- The user pulls this to fold an empty wagon: it raises the middle of a hinged floor. People will also lift the whole wagon by it, 8 kg.
- Datum: the middle of the floor, measured across the wagon.
- Two posts hold it, 115 mm either side, with 5 mm barrels and heads 15 mm across. They pass on through the cloth bottom into the floor's slats.
- Along the wagon, a loose board's edge lies 16 mm in front of the posts' line, and the floor hinge 20 mm behind it.
- Four fingers must fit under it. Cargo lies on top, so it must flatten without harm.
- Wet and sandy; 100,000 a year.

Cargo rules out a rigid handle, so this is a flat strap of 1 mm fabric, 25 mm wide. It clears the board's edge by 3.5 mm.

Its length is the main choice. A strap pulled tight between the posts would leave no room for fingers. Between the holes I add about 11 mm of slack, which stands up as a low arch 18 mm high. Pulled at the middle, half the strap is about 120 mm long over 115 mm of base, so it rises some 35 mm. Under load it simply flattens.

Each end lies flat for 40 mm, with a 5.5 mm hole 25 mm from the tip, so the post's head clamps cloth all round. Lifting 8 kg puts about 40 N upward on each post, but the shallow angle raises the strap's own pull to 40 x 120/35 = 137 N; the net section of 19.5 mm² sees 7 MPa.

The strap is die cut with its holes, so both always match the posts.

CAD program (CadQuery, mm):

```python
"""Lift strap."""

import math

import cadquery as cq

SLAT_PITCH = 115
CLOTH = 1
STRAP_W = 25
STRAP_R = 3
LIFT = (150, 18)
CLOTH_HOLE = 5.5


def both(half):
    """Corners of one half, with their mirror image about x = 0."""
    return half + [(-c[0], *c[1:]) for c in reversed(half) if c[0]]


LIFT_END = SLAT_PITCH + STRAP_W
BEND_X = SLAT_PITCH - 15
SLOPE = math.atan2(LIFT[1] - CLOTH / 2, BEND_X - LIFT[0] / 2)
MITRE = CLOTH / 2 * math.tan(SLOPE / 2)

top = both([(LIFT_END, CLOTH), (BEND_X + MITRE, CLOTH), (LIFT[0] / 2 + MITRE, LIFT[1] + CLOTH / 2)])
bottom = both([(LIFT_END, 0), (BEND_X - MITRE, 0), (LIFT[0] / 2 - MITRE, LIFT[1] - CLOTH / 2)])

strap = (
    cq.Workplane("XZ")
    .polyline(top + bottom[::-1])
    .close()
    .extrude(STRAP_W / 2, both=True)
)

# Inside of the bends, then the outside
strap = strap.edges("|Y").edges("not (<X or >X or <Z or >Z)").fillet(STRAP_R - CLOTH / 2)
strap = (
    strap.edges("|Y")
    .edges("(<Z or >Z) and (not (<X or >X))")
    .fillet(STRAP_R + CLOTH / 2)
)

holes = (
    cq.Workplane("XY")
    .rarray(2 * SLAT_PITCH, 1, 2, 1)
    .circle(CLOTH_HOLE / 2)
    .extrude(2 * CLOTH, both=True)
)

result = strap.cut(holes)
```
